- Job: closes the bottom of a vacuum lifter's head and passes the hanging load into its walls.
- Datum: plate centre, x to the side, y to the back.
- Side walls, 3 mm thick, stand on it with outer faces at x = ±150. Front and rear frames lie against it at y = ±100.
- Below: two sockets of 60 × 200 mm tube, centred at x = ±120, running front to back.
- Load: 4.8 kN shared by the sockets; with the load upright, a moment of 940 N m about x instead governs.
- Must pass: two 8 mm drain tubes at (±118.5, 75), and a siren with a 30 mm threaded body at (0, −65).
- Pump exhaust and stray water must get out near the front. A battery covers x = ±76, y = −7 to 91.
- Outdoors, in rain. 120 a year.

The walls and frames fix the outline at 300 × 200 mm, so the thickness and the openings are what I choose. I laser-cut it from S235, which welds to everything around it, and it is powder-coated with the finished head.

Each socket's outer wall lies under a side wall, but its inner wall hangs 56 mm further in. If that wall took half of 2.4 kN, the plate would see 1,200 N × 56 mm / 1,200 mm³ = 56 MPa at 6 mm. At 3 mm it would be 224 MPa, almost yield, so it is 6 mm. The upright moment pulls and pushes at the sockets' ends, close to the welds along the front and rear edges.

The drain tubes get 9 mm holes and the siren 30.5 mm. Two 12 mm holes at (±45, −65) let out exhaust and water, clear of the battery.

The part in CadQuery (millimetres):

```python
"""Floor plate."""

import cadquery as cq

SIDES = (-1, 1)
HEAD_W = 300
FRONT = -130
BACK = 70
FRAME_T = 6
SIDE_T = 3
DEPTH, MIDDLE = BACK - FRONT, (BACK + FRONT) / 2
TANK_X = 90
TANK_PORT_Y = 45
TANK_W = HEAD_W / 2 - SIDE_T - TANK_X
TANK_PORT_X = TANK_X + TANK_W / 2
SIREN_D = 30
SIREN_Y = -95
EXHAUST_X = 45

result = (
    cq.Workplane("XY")
    .rect(HEAD_W, DEPTH)
    .extrude(FRAME_T)
    .workplane(origin=(0, 0, 0))
    .pushPoints([(s * TANK_PORT_X, TANK_PORT_Y - MIDDLE) for s in SIDES])
    .circle(4.5)  # takes the drain tubes
    .cutThruAll()
    .pushPoints([(0, SIREN_Y - MIDDLE)])
    .circle((SIREN_D + 0.5) / 2)
    .cutThruAll()
    .pushPoints([(s * EXHAUST_X, SIREN_Y - MIDDLE) for s in SIDES])
    .circle(6)  # lets the pump's exhaust and any water out
    .cutThruAll()
)
```
